- Upper cover of a drone's motor pod: keeps fingers and grit from the motor's side and fairs it into the arm.
- Datum: the motor's axis and the arm's middle plane, z = 0. The arm comes in from -x.
- Motor: its bell is 56 mm across and turns between z = 8 and z = 30. Within 36 mm of the axis the propeller runs above that, so stay below z = 29.
- Mount plate: top at z = 3, reaching 34 mm to either side, with 2.5 mm holes at y = ±31.5 mm open from below.
- Arm: 24 mm tube, ending at x = -32 mm.
- Lower cup: meets this part at z = 0 with a rim 72 mm outside and 69.6 mm inside, and a half neck 27 mm outside that runs to x = -43 mm.
- Load: own weight, propeller wash and 3 g landings. Rain; warm air from the motor.
- 4 per aircraft, 200 a year.

The cowl carries almost nothing, but it has a blended shape and must be light, since it sits at the arm's tip. Printed PA12 with a 1.2 mm wall suits that, and needs no mould at 200 a year.

- It starts at the cup's 72 mm rim and narrows to about 63 mm at z = 27, 3 mm below the top of the bell.
- A lip 4 mm deep stiffens the mouth. Its 59 mm opening leaves 1.5 mm all round the spinning bell.
- The half neck has a 24.4 mm bore, so it lies over the arm with 0.2 mm of play. A 5 mm blend joins it to the barrel.
- Two bosses stand on the mount plate at y = ±31.5 mm. Each has a 1.7 mm pilot hole, 7.5 mm deep, for a 2.2 mm thread-forming screw from below, so no screw shows on top and no insert is needed.

The part in build123d (millimetres):

```python
"""Pod cowl."""

import functools
from build123d import *

CUT = Mode.SUBTRACT
PILOT = 1.7
ARM_D = 24
POD_R, POD_TOP, POD_TOP_R, POD_MOUTH, POD_WALL = 36, 27, 31.3, 29.5, 1.2
CUP_DEPTH, CUP_FOOT_R, CUP_ROUND = 31, 33.8, 12
NECK_D, NECK_END, NECK_BLEND = 27, 43, 5
MOUNT_T = 3
COWL_SCREW_Y = 31.5


def rod(d, z0, z1, mode=Mode.ADD):
    """A round bar, or a hole, along z at the current places."""
    with Locations((0, 0, (z0 + z1) / 2)):
        Cylinder(d / 2, abs(z1 - z0), mode=mode)


def shape(points, plane=Plane.XY):
    """A face through corners (x, y), or (x, y, radius) where it is rounded."""
    face = Face(Wire.make_polygon([(p[0], p[1], 0) for p in points]))
    for x, y, r in (p for p in points if len(p) == 3):
        face = face.fillet_2d(r, [face.vertices().sort_by_distance((x, y, 0))[0]])
    return plane * (face if face.normal_at().Z > 0 else -face)


def lathe(points, mode=Mode.ADD):
    """Revolves corners (r, z) about z."""
    revolve(shape(points, Plane.XZ), Axis.Z, mode=mode)


def along_x(x=0, y=0, z=0):
    """A place whose z runs along +x."""
    return Location((x, y, z), (0, 90, 0))


def pod_form(inset):
    """The pod without its neck: a barrel that narrows to the motor's mouth above and is rounded below."""
    with BuildPart() as form:
        with BuildSketch(Plane.XZ) as section:
            with BuildLine():
                TangentArc((POD_R - inset, 0), (POD_TOP_R - inset, POD_TOP), tangent=(0, 1))
                TangentArc((POD_R - inset, 0), (CUP_FOOT_R - inset, inset - CUP_DEPTH), tangent=(0, -1))
                Polyline((POD_TOP_R - inset, POD_TOP), (0, POD_TOP), (0, inset - CUP_DEPTH), (CUP_FOOT_R - inset, inset - CUP_DEPTH))
            make_face()
            fillet(section.vertices().group_by(Axis.Y)[0].sort_by(Axis.X)[-1], CUP_ROUND - inset)
        revolve(axis=Axis.Z)
    return form.part


@functools.cache
def pod_skin():
    """Cowl and cup as one hollow body, with the neck blended in."""
    with BuildPart() as skin:
        add(pod_form(0))
        with Locations(along_x()):
            rod(NECK_D, -NECK_END, -POD_R / 2)
        fillet(skin.edges().filter_by(GeomType.BSPLINE), NECK_BLEND)
        add(pod_form(POD_WALL), mode=CUT)
        with Locations(along_x()):
            rod(ARM_D + 0.4, -NECK_END, -POD_R / 2, CUT)
    return skin.part


with BuildPart() as cowl:
    add(pod_skin())
    split(bisect_by=Plane.XY)
    lathe([(POD_MOUTH, POD_TOP), (POD_MOUTH, POD_TOP - 4), (POD_TOP_R + 0.4, POD_TOP - 4), (POD_TOP_R - 0.6, POD_TOP)])
    for side in (1, -1):  # screw bosses
        extrude(shape([(POD_MOUTH - 0.5, MOUNT_T), (POD_R - 0.8, MOUNT_T), (POD_R - 1.6, 12), (POD_R - 2.8, 18), (POD_MOUTH - 0.5, 12)],
                      Plane.XZ.rotated((0, 0, 90 * side))), 3, both=True)
        with Locations((0, side * COWL_SCREW_Y)):
            rod(PILOT, MOUNT_T, MOUNT_T + 7.5, CUT)

result = cowl.part
```
